- The upright back of a moving tower: it holds the block that guides two lift rods, and is seen from behind and from the sides.
- Datum: underside of the tower's foot plate, midway between the rods; y points back, z up.
- Foot plate: 64 wide, 8 thick, ending at y = 41.5. In each edge at z = 4 are M4 threads at y = 12 and 29, and 4 mm dowel seats at y = 5 and 36.
- Guide block: back face at y = 42, from z = 199 to 251.8. M4 threads at x = ±21, z = 207 and 243; dowel seats at x = ±21, z = 225.
- The 12 mm rods pass the top at x = ±15, y = 0.
- A motor 42 square and 34 long hangs under the foot plate, and must come out downward with its long screw.
- A circuit board (holes 48 x 32 apart, middle at z = 167) and two cable clips go inside.
- A front cover 68 wide meets it at y = 0. Its upper screw, at x = 0, z = 230, is turned from behind.
- Worst load: 45 N upward on the lifted arm, at y = -213.
- Yearly need: 600.

A channel open to the front suits this: a back wall, two sides and a top. I cut it from 2 mm aluminium sheet and fold it, which needs no tool of its own at 600 a year. It is powder coated, as it shows.

Two 2 mm walls outside the 64 mm foot give 68, flush with the cover. The worst load makes 45 N x 213 mm, or 9.6 N m. On this 68 x 44 channel that is some 5 MPa, so 2 mm is ample.

There is no bottom flange, so the motor and its screw drop straight out. The sides run 40 below the datum and hide the motor. The top has two half-round notches 13 wide for the rods.

Folding alone does not place the guide well enough. All six dowel holes are therefore reamed to 4.03 in one jig after folding, and the screws pass through 4.5 mm holes. Pressed-in standoffs and studs hold the board and clips. A 7 mm hole lets a driver reach the cover's upper screw from behind.

The model, in CadQuery:

```python
"""Tower frame. The tower's off-white back; dowels square it to the foot, and the guide block to it. Origin at its lower end, between the lift rods."""

import cadquery as cq

WALL = 3
FOOT_H = 10
FLOOR_Z = FOOT_H + WALL
SHEET = 2
BLOCK_TOP = 13
BED_SIDE = 20
BED_Z = FLOOR_Z + SHEET
RAIL_Z = BED_Z + BED_SIDE
CARRIAGE_Z = RAIL_Z + BLOCK_TOP
CARRIAGE_T = 10
TOWER_W = 68
TOWER_REAR = 44
TOWER_TOP = 312
TOWER_Z, TOWER_GAP = 18, 0.3
TOWER_H = TOWER_TOP - TOWER_Z
WEB_Y = TOWER_REAR - SHEET
ROD_D = 12
ROD_PITCH = 30
RODS = [(-ROD_PITCH / 2, 0), (ROD_PITCH / 2, 0)]
TOWER_FOOT_Z = CARRIAGE_Z + CARRIAGE_T
TOWER_FOOT_T = 8
FRAME_SIDE_SCREWS = (12, 29)
FRAME_DOWELS = (5, 36)
FRAME_SCREW_Z = TOWER_FOOT_Z + TOWER_FOOT_T / 2
COVER_BOSS_Z = 288
DRIVER_WAY = 7
GUIDE_Z = 257
GUIDE_SCREWS, GUIDE_DOWELS = [(x, z) for x in (-21, 21) for z in (8, 44)], [(-21, 26), (21, 26)]
P_CLIP_REACH = 7.5
P_CLIP_X = 26
P_CLIP_Z = 175
P_CLIP_STUDS = [(side * (P_CLIP_X - P_CLIP_REACH), P_CLIP_Z) for side in (-1, 1)]
TOWER_BOARD_Z = 225
TOWER_BOARD_HOLES = [(x, y) for x in (-24, 24) for y in (-16, 16)]
CLEAR = {2.5: 2.9, 3: 3.4, 4: 4.5}
CLINCH_HOLE = {3: 4.2, 4: 5.4}
JIG_SLIP = 4.03  # slip holes for the dowels, reamed in a jig

BEND = 2 * SHEET  # outer bend radius; the inner one is one thickness
side_x = TOWER_W / 2
bend_x = side_x - BEND
bend_y = TOWER_REAR - BEND
bend_z = TOWER_H - BEND

# the back with its two sides, open below, so that the lift motor drops out with its screw
back = (
    cq.Workplane("XY")
    .moveTo(-side_x, TOWER_GAP)
    .lineTo(-side_x, bend_y)
    .tangentArcPoint((-bend_x, TOWER_REAR), relative=False)
    .lineTo(bend_x, TOWER_REAR)
    .tangentArcPoint((side_x, bend_y), relative=False)
    .lineTo(side_x, TOWER_GAP)
    .lineTo(side_x - SHEET, TOWER_GAP)
    .lineTo(side_x - SHEET, bend_y)
    .tangentArcPoint((bend_x, WEB_Y), relative=False)
    .lineTo(-bend_x, WEB_Y)
    .tangentArcPoint((-side_x + SHEET, bend_y), relative=False)
    .lineTo(-side_x + SHEET, TOWER_GAP)
    .close()
    .extrude(bend_z)
)

# the top, folded forward from the back
top = (
    cq.Workplane("YZ")
    .moveTo(TOWER_REAR, 0)
    .lineTo(TOWER_REAR, bend_z)
    .tangentArcPoint((bend_y, TOWER_H), relative=False)
    .lineTo(TOWER_GAP, TOWER_H)
    .lineTo(TOWER_GAP, TOWER_H - SHEET)
    .lineTo(bend_y, TOWER_H - SHEET)
    .tangentArcPoint((WEB_Y, bend_z), relative=False)
    .lineTo(WEB_Y, 0)
    .close()
    .extrude(bend_x, both=True)
)

# The side walls run past the top one; the corners are relieved.
side_walls = (
    cq.Workplane("XY")
    .pushPoints([(side * (side_x - SHEET / 2), TOWER_GAP) for side in (-1, 1)])
    .box(SHEET, bend_y - TOWER_GAP, TOWER_H, centered=(True, False, False))
)
top_wall = cq.Workplane("XY", origin=(0, TOWER_GAP, TOWER_H - SHEET)).box(
    TOWER_W - 2 * SHEET - 0.6, bend_y - TOWER_GAP, SHEET, centered=(True, False, False)
)
frame = back.union(top).union(side_walls).union(top_wall)

rod_holes = cq.Workplane("XY", origin=(0, 0, TOWER_H)).pushPoints(RODS).circle((ROD_D + 1) / 2).extrude(-SHEET)

web_holes = (
    cq.Workplane("XZ", origin=(0, WEB_Y, 0))
    .pushPoints([(x, GUIDE_Z - TOWER_Z + z) for x, z in GUIDE_SCREWS])
    .circle(CLEAR[4] / 2)
    .pushPoints([(x, GUIDE_Z - TOWER_Z + z) for x, z in GUIDE_DOWELS])
    .circle(JIG_SLIP / 2)
    .pushPoints([(x, TOWER_BOARD_Z - TOWER_Z + z) for x, z in TOWER_BOARD_HOLES])
    .circle(CLINCH_HOLE[3] / 2)
    .pushPoints([(x, z - TOWER_Z) for x, z in P_CLIP_STUDS])
    .circle(3 / 2)
    .pushPoints([(0, COVER_BOSS_Z - TOWER_Z)])
    .circle(DRIVER_WAY / 2)
    .extrude(-SHEET)
)

side_holes = (
    cq.Workplane("YZ")
    .pushPoints([(y, FRAME_SCREW_Z - TOWER_Z) for y in FRAME_SIDE_SCREWS])
    .circle(CLEAR[4] / 2)
    .pushPoints([(y, FRAME_SCREW_Z - TOWER_Z) for y in FRAME_DOWELS])
    .circle(JIG_SLIP / 2)
    .extrude(TOWER_W, both=True)
)

result = frame.cut(rod_holes).cut(web_holes).cut(side_holes)
```
